A lithium-ion cell lies on its side in an open cradle inside a floor robot. This part holds it down. The datum is the cell's axis.

- Cell: 18.6 mm across, 68 mm long, 38 g. It must not be dented or pinched.
- The cradle's ribs hold the cell sideways, and a rib 0.4 mm beyond each end keeps it from sliding out.
- A self-adhesive foam pad, 14 × 10 mm and 2 mm thick, goes between the part and the top of the cell, and should be squeezed by about a third.
- Two screw bosses stand 14 mm either side of the axis, halfway along the cell. Their tops are 1.6 mm above it, for 2.6 mm tapping screws.
- A removable bin passes over one boss, 13.6 mm above the axis.
- The cell must stay put when the robot is carried or turned over.
- Dry, with dust.
- 200,000 a year.

The cell weighs under 0.4 N, so a narrow strap is enough; the care goes into not pinching it. I mould an arch in ABS, 12 mm wide along the cell, with a foot on each boss.

The arch's roof is 10.7 mm above the axis. The cell's top is at 9.3 mm, which leaves 1.4 mm for the 2 mm pad: a squeeze of 30%. The feet stop on the bosses, so tightening the screws can't press harder. The sides stand 0.6 mm off the cell at the feet, and only the foam touches it.

Roof and feet are 1.6 mm thick and the sides 1.5 mm. The outer top corners are rounded, and the roof ends 12.3 mm above the axis, below the bin. Each foot has a plain 3 mm hole. The sides lean in slightly, so the core stands up through the arch and the mould opens straight.

The part in OpenSCAD (millimetres):

```openscad
// Cell clamp. The cell's axis runs along y, at x = 0 and z = 17.4.

$fn = 96;
eps = 0.01;

WALL = 1.6;
SCREW_HOLE_D = 3.0;
CELL_D = 18.6;
CELL_Z = 17.4;
CLAMP_SPAN = 28;
CLAMP_W = 12;
CLAMP_Z = 19;
PAD_T = 2;

roof_z = CELL_Z + CELL_D / 2 + 0.7 * PAD_T;
inside = CELL_D / 2 + 0.5;
width = CLAMP_W;

function lean(height, degrees) = height * tan(degrees);

// A rounded oblong at z0, drawn up to z1 and narrowing on the way.
module prism(width, depth, radius, z0, z1, angle) {
    height = z1 - z0;
    hull()
        for (x = [-1, 1], y = [-1, 1])
            translate([x * (width / 2 - radius), y * (depth / 2 - radius), z0])
                cylinder(h = height, r1 = radius, r2 = radius - lean(height, angle));
}

// Leaning sides through half-widths foot at z0 and top at z1, with round top corners.
// The sides run on below z0 by the same height again.
module arch(foot, top, z0, z1, radius) {
    low = 2 * foot - top;
    low_z = 2 * z0 - z1;
    offset(r = radius) offset(delta = -radius)
        polygon([[-low, low_z], [low, low_z], [top, z1], [-top, z1]]);
}

// The clamp seen along y; its underside is trimmed at CLAMP_Z by the prism.
module section() {
    difference() {
        union() {
            arch(inside + 1.4, inside + 1, CLAMP_Z + WALL, roof_z + WALL, 2);
            translate([-CLAMP_SPAN / 2 - 3.6, CLAMP_Z - 1])
                square([CLAMP_SPAN + 7.2, WALL + 1]);
        }
        arch(inside, inside - 0.4, CLAMP_Z, roof_z, 0.6);
    }
}

difference() {
    intersection() {
        rotate([90, 0, 0])
            linear_extrude(height = 2 * width, center = true)
                section();
        prism(CLAMP_SPAN + 7, width, 2, CLAMP_Z, roof_z + WALL, 3);
    }
    for (side = [-1, 1])
        translate([side * CLAMP_SPAN / 2, 0, CLAMP_Z - eps])
            cylinder(h = WALL + 2 * eps, d = SCREW_HOLE_D);
}
```
